Each wheel of a field robot slides up and down on two upright rods. You are designing the rod.

It stands between two steel lugs, 12 mm thick, with 494 mm between their facing faces. Leave 1 mm for a shim at the top. Each lug has a 15.5 mm hole on the rod's axis, so that the rod can settle sideways before it is tightened. The rod must go in from the side, with the lugs already welded.

A block with two linear ball bushes runs on it. At mid-travel the bushes' centres are 98 and 239 mm above the lower lug; travel is ±50 mm. The bushes will be bought to suit your rod, but may not exceed 40 mm outside. The wheel's offset load, doubled for shock, puts a couple of 790 N m on one rod. Dust, mud and rain. 160 a year.

Balls run directly on this rod, so its surface has to be hard, smooth and rustproof. I buy hardened, ground and chromed shaft and cut it to 493 mm, which leaves the 1 mm for the shim.

Bending sets the diameter. The couple gives end reactions of 790 / 0.493 = 1.6 kN. With the block at its lowest, the upper bush is 304 mm from the rod's top, so the moment there is 487 N m. In a 25 mm rod that is 317 MPa. A 20 mm rod would see about 620. Standard bushes for 25 mm are 40 mm outside, which just meets the limit.

Nothing may stick out of the ends, or the rod couldn't pass between the lugs. Each end is therefore tapped M12, 30 mm deep, for a screw through the lug. The 15.5 mm holes let that screw move sideways until it is tight. A 1 mm chamfer at each end protects the bushes' balls and seals on assembly.

The model, in OpenSCAD:

```openscad
// Guide rod.

$fn = 96;
eps = 0.01;

PITCH = 1.75;  // M12
TAP_DRILL = 10.3;
ROD_D = 25;
ROD_Z = 284;
ROD_THREAD = 30;
UPPER_LUG_Z = 778;
SHIM = [17, 24, 1];

ROD_L = UPPER_LUG_Z - SHIM[2] - ROD_Z;
d = ROD_D;
length = ROD_L;
m = 12;
depth = ROD_THREAD;
chamfer = 1;

// A hole that goes down from z = 0.
module hole(d, depth) {
    translate([0, 0, -depth])
        cylinder(d = d, h = depth + eps);
}

// Blind thread, drilled three pitches deeper.
module tapped(d, depth) {
    hole(d, depth);
    hole(TAP_DRILL, depth + 3 * PITCH);
}

module shaft() {
    rotate_extrude()
        polygon([
            [0, 0],
            [d / 2 - chamfer, 0],
            [d / 2, chamfer],
            [d / 2, length - chamfer],
            [d / 2 - chamfer, length],
            [0, length]
        ]);
}

difference() {
    shaft();
    translate([0, 0, length]) tapped(m, depth);
    rotate([180, 0, 0]) tapped(m, depth);
}
```
